- Drive housing of a vacuum slit valve, in a gap 60 mm wide; 400 a year.
- Datum: centre of its top face; depths run down.
- Must pull a crosshead up with over 1.6 kN at 0.45 MPa, stroke 44 mm; air reaches 0.6 MPa. The crosshead stops on the underside, at 170 deep.
- On the axis: a bellows, 44 mm across, reaching 88 deep; below it a 20 mm stem to guide.
- Above: two 6 mm laminate plates, which lie on the top face and hold the cylinders' caps down; on them the bonnet, with M6 threads at (±92, ±11) and slots for 5 mm dowels at (±93, 0) and (−30, −21).
- Lock: a hook 8 mm thick at y = 18.5, on an 8 mm pin at x = −15, 154 deep, loaded with up to 2.6 kN. Its 29.9 mm air piston is at (31, 11), its 16 mm spring at x = −56.
- Below: a cover on M5 screws at (±80, ±24).
- Two M5 air fittings on the right-hand end.

One bore that fits the gap pulls only 1.0 kN, so there are two of 55 mm, at x = ±57. Less their 12 mm rods they give 4,525 mm² × 0.45 MPa = 2.04 kN.

Between them a 47 mm room takes the bellows, with 6 mm of metal to each bore. The outer walls are thin: 2 mm, and 1.5 mm round the cap seats. At 0.6 MPa these see 0.6 × 28 / 1.5 = 11 MPa.

It is milled and bored from 6061-T6, with all guides in one set-up so that stem and rods run parallel, then hard anodised for wear. Two stem bushes span 79 mm.

Air runs in straight drillings, closed by the fittings and two plugs. Opening air enters above the pistons in the wider cap seats, where no piston seal rubs over an edge. The right-hand riser also runs down into the lock's cylinder.

The hook's pin is held on both sides of its slot, 5.5 mm each: 30 MPa in the aluminium.

The model, in CadQuery:

```python
"""Cylinder block. Heights count from the middle of the valve's slot, so the top face lies at z = -128."""

from math import cos, radians, sin
import cadquery as cq

BODY_H = 148
BODY_TOP = 40.5
EDGE_R = 2
DRIVE_T = 59
BODY_LOW = BODY_TOP - BODY_H
NOTCH_H = 17
NOTCH_Z = BODY_LOW + NOTCH_H
DRIVE_W, HEAD_H = 203, 37
SEAM_Z = NOTCH_Z - HEAD_H
DOWEL = (5, 20)
DOWEL_IN = 9
PRESS = 0.02
AIR_GAP = 0.5
BLOCK_TOP = SEAM_Z - AIR_GAP
DRIVE_DOWELS = [(-93, 0), (93, 0), (-30, -21)]
BLOCK_H, BORE, BORE_DEEP, BELLOWS_ROOM = 170, 55, 76, (47, 90)
BLOCK_LOW, FLOOR_Z, GUIDE_Z = BLOCK_TOP - BLOCK_H, BLOCK_TOP - BORE_DEEP, BLOCK_TOP - BELLOWS_ROOM[1]
CYLINDER_X = 57
CYLINDERS = [(-CYLINDER_X, 0), (CYLINDER_X, 0)]
CAP_SEAT, LEAD_IN = (56, 14), 60  # the air comes in here, where no seal rubs; a cone leads on into each bore
CAP_H = 10
ROD_HOLE = 12.5
ROD_GLAND = (16.3, 24, 3.3)
STEM_BUSH_D, ROD_BUSH_D, BUSH_L, BUSH_SUNK = 23, 16, 20, 1
TIE_SCREWS = [(x, y) for x in (-92, 92) for y in (-11, 11)]  # M6
TIE_SINK = (11, 38)
GALLERY_D, GALLERY_Y, GALLERY_Z, PORT_TAP = 4.2, 20, GUIDE_Z - 7, 7  # opening air at the rear, closing air in front; M5
AIR_PORTS = [(GALLERY_Y, GALLERY_Z), (-GALLERY_Y, GALLERY_Z)]
FEEDS, FEED_D = [(x, -GALLERY_Y, FLOOR_Z) for x, _ in CYLINDERS], 3
RISERS, BELLOWS_VENT = [(-30, GALLERY_Y), (30, GALLERY_Y)], (-17, -8)
WINDOWS, WINDOW, WINDOW_Z = [(-39.5, 13), (39.5, 13)], (25, 3), BLOCK_TOP - CAP_H - 0.5  # from each riser into its cylinder
HOOK_X, HOOK_Y, HOOK_Z, HOOK_T, SWING = -15, 18.5, BLOCK_LOW + 16, 8, 16
PIVOT = (8, 20)
PIVOT_Y = 8.5
TAIL = (-54, -2, 5)
NOSE = (48, 12, 8)  # a right-angled corner under the lock's piston
HOOK_SLOT, HOOK_SLOT_X = (124, HOOK_T + 1, 3.5), -12
LOCK_AT, LOCK_BORE, LOCK_MOUTH = (31, 11), 30, (32, 29)
PLUNGER_H = 38
PLUNGER_BOSS = (10, 1.5)
SPRING_X = HOOK_X - 41
SPRING_OD = 16
SPRING_L = 42
SPRING_Z, SPRING_HOLE = HOOK_Z + TAIL[1], SPRING_OD + 0.5
COVER_SCREWS, COVER_TAP = [(x, y) for x in (-80, 80) for y in (-24, 24)], 17  # M5
CLEAR = {3: 3.4, 4: 4.5, 5: 5.5, 6: 6.6, 8: 9}


def on_x(x, points):
    return [(x, y, z) for y, z in points]


def on_z(z, points):
    return [(x, y, z) for x, y in points]


def holes(body, points, along, d, depth):
    for p in points:
        body = body.cut(cq.Workplane(cq.Plane(origin=p, normal=along)).circle(d / 2).extrude(depth))
    return body


def crest(x, z, r, swing):
    """Height of the top of an arc of the hook, with its centre at x, z, when the hook has swung so far."""
    return HOOK_Z + z * cos(radians(swing)) - x * sin(radians(swing)) + r


LEFT = (-1, 0, 0)
BACK = (0, 1, 0)
RISE = (0, 0, 1)
SINK = (0, 0, -1)
GALLERY_LS = [DRIVE_W / 2 - x + GALLERY_D for x in (RISERS[0][0], -CYLINDER_X)]
NOSE_ARC = (NOSE[0], NOSE[1] - NOSE[2] / sin(radians(45)), NOSE[2])
PLUNGER_Z = crest(*NOSE_ARC, 0)
LOCK_TOP = PLUNGER_Z + PLUNGER_H + PLUNGER_BOSS[1]
ROOF_Z = crest(TAIL[0] + TAIL[2], TAIL[1] - TAIL[2], TAIL[2], SWING)  # the slot's roof stops the hook's tail
RISER_LS = [BLOCK_TOP - z for z in (GALLERY_Z - GALLERY_D, LOCK_TOP)]

side = DRIVE_W / 2
block = (
    cq.Workplane("XY", origin=(0, 0, BLOCK_LOW))
    .rect(DRIVE_W, DRIVE_T)
    .extrude(BLOCK_H)
    .edges("|Z")
    .fillet(EDGE_R)
)
# Cylinders; the rods' bushes and seals go in from below
block = holes(block, on_z(BLOCK_TOP, CYLINDERS), SINK, *CAP_SEAT)
block = (
    block.copyWorkplane(cq.Workplane("XY", origin=(0, 0, BLOCK_TOP - CAP_SEAT[1])))
    .pushPoints(CYLINDERS)
    .cskHole(BORE, CAP_SEAT[0], LEAD_IN, BORE_DEEP - CAP_SEAT[1])
)
block = holes(block, on_z(FLOOR_Z, CYLINDERS), SINK, ROD_HOLE, BLOCK_H)
block = holes(block, on_z(BLOCK_LOW, CYLINDERS), RISE, ROD_BUSH_D, BUSH_L + BUSH_SUNK)
block = holes(block, on_z(BLOCK_LOW + ROD_GLAND[1], CYLINDERS), RISE, ROD_GLAND[0], ROD_GLAND[2])
# Bellows room, its vent and the stem's guide
block = holes(block, [(0, 0, BLOCK_TOP)], SINK, *BELLOWS_ROOM)
block = holes(block, [(0, 0, GUIDE_Z)], SINK, STEM_BUSH_D, BLOCK_H)
block = holes(block, [(*BELLOWS_VENT, GUIDE_Z)], SINK, GALLERY_D, BLOCK_H)
# Screws and dowels
block = holes(block, on_z(BLOCK_LOW, TIE_SCREWS), RISE, CLEAR[6], BLOCK_H)
block = holes(block, on_z(BLOCK_LOW, TIE_SCREWS), RISE, *TIE_SINK)
block = holes(block, on_z(BLOCK_LOW, COVER_SCREWS), RISE, 5, COVER_TAP)
block = holes(block, on_z(BLOCK_TOP, DRIVE_DOWELS), SINK, DOWEL[0] - PRESS, DOWEL_IN + 1)
# Lock: the hook's slot and pivot, its spring and its cylinder
hook_slot = (
    cq.Workplane("XY", origin=(HOOK_SLOT_X, HOOK_Y, BLOCK_LOW))
    .rect(HOOK_SLOT[0], HOOK_SLOT[1])
    .extrude(ROOF_Z - BLOCK_LOW)
    .edges("|Z")
    .fillet(HOOK_SLOT[2])
)
block = block.cut(hook_slot)
block = holes(block, [(HOOK_X, PIVOT_Y - 1, HOOK_Z)], BACK, PIVOT[0] - PRESS, DRIVE_T)
block = holes(block, [(SPRING_X, HOOK_Y, SPRING_Z + SPRING_L)], SINK, SPRING_HOLE, BLOCK_H)
block = holes(block, [(*LOCK_AT, BLOCK_LOW)], RISE, *LOCK_MOUTH)
block = (
    block.copyWorkplane(cq.Workplane(cq.Plane(origin=(*LOCK_AT, BLOCK_LOW + LOCK_MOUTH[1]), normal=SINK)))
    .pushPoints([(0, 0)])
    .cskHole(LOCK_BORE, LOCK_MOUTH[0], LEAD_IN, LOCK_TOP - BLOCK_LOW - LOCK_MOUTH[1])
)
# Air: two galleries; closing air rises under the pistons, opening air over them and into the lock's cylinder
for port, length in zip(on_x(side, AIR_PORTS), GALLERY_LS):
    block = holes(block, [port], LEFT, GALLERY_D, length)
    block = holes(block, [port], LEFT, 5, PORT_TAP)
block = holes(block, FEEDS, SINK, FEED_D, FLOOR_Z - GALLERY_Z)
for riser, length in zip(on_z(BLOCK_TOP, RISERS), RISER_LS):
    block = holes(block, [riser], SINK, GALLERY_D, length)
    block = holes(block, [riser], SINK, 5, PORT_TAP)
block = holes(block, on_z(WINDOW_Z, WINDOWS), SINK, *WINDOW)

result = block
```
